Salt gel fills the lower part of a pH electrode's plastic tube, and liquid resin is later poured on top; a stopper has to keep them apart and steady what passes through it. It rests on a 0.2 mm wide step, above which the tube's bore is 9.65 mm and widens by 0.6° a side; from the tube's axis, a 4 mm glass stem stands 0.7 mm to the left and a 0.4 mm silver wire 3 mm to the right and 1.7 mm back. There is 15.5 mm of height above the step for stopper and resin together. The electrode lives between 0 and 50 °C, glass and plastic expand differently, and 30,000 are built a year.

The stopper must seal against plastic, glass and wire at once and let them expand at their own rates, so it has to be rubber. I take silicone, which the salt gel does not attack, and compression mould it.

It is 10.1 mm across, about 0.2 mm a side over the bore, and 4 mm high. That is long enough to sit square on the narrow step and leaves 11.5 mm for the resin. The stem's hole is 3.6 mm, which grips the glass by 0.2 mm all round without a hard edge near it. The wire's hole is 0.35 mm, just tight on 0.4 mm wire. At its place 1.4 mm of rubber remains to the outside and 2.1 mm to the stem's hole, so neither wall tears when the wire is pushed through.

The outer edges and the stem's hole are rounded 0.4 mm, so the stopper slides in without rolling its lip.

The model, in FreeCAD:

```python
"""Bung."""

from math import radians, tan

import FreeCAD as App
import Part
from FreeCAD import Vector

DRAFT = 0.6
LEAD_IN = 0.4
SHELL_BORE = 9.6
SHELL_TOP = 4.5
STEM_D = 4
STEM_X = -0.7
GRIP = 0.2
BUNG_Z = -12
BUNG_H = 4
BUNG_STEP = 0.2
PIN_X = 3
PIN_COLLAR_D = 3
WIRE_D = 0.4
SLOPE = tan(radians(DRAFT))
REFERENCE_WIRE_Y = (PIN_COLLAR_D + WIRE_D) / 2


def chamber_r(z):
    return SHELL_BORE / 2 - (SHELL_TOP - z) * SLOPE


def mouth_r(z):
    return chamber_r(z) + BUNG_STEP


radius = mouth_r(BUNG_Z + BUNG_H)
height = BUNG_H
second = Vector(PIN_X, REFERENCE_WIRE_Y, 0)
diameter = WIRE_D - 0.05

plug = Part.makeCylinder(radius + GRIP, height)
plug = plug.cut(Part.makeCylinder(STEM_D / 2 - GRIP, height, Vector(STEM_X, 0, 0)))
rims = [e for e in plug.Edges if isinstance(e.Curve, Part.Circle)]
plug = plug.makeFillet(LEAD_IN, rims)
plug = plug.cut(Part.makeCylinder(diameter / 2, height, second))

result = plug
Part.show(result)
```
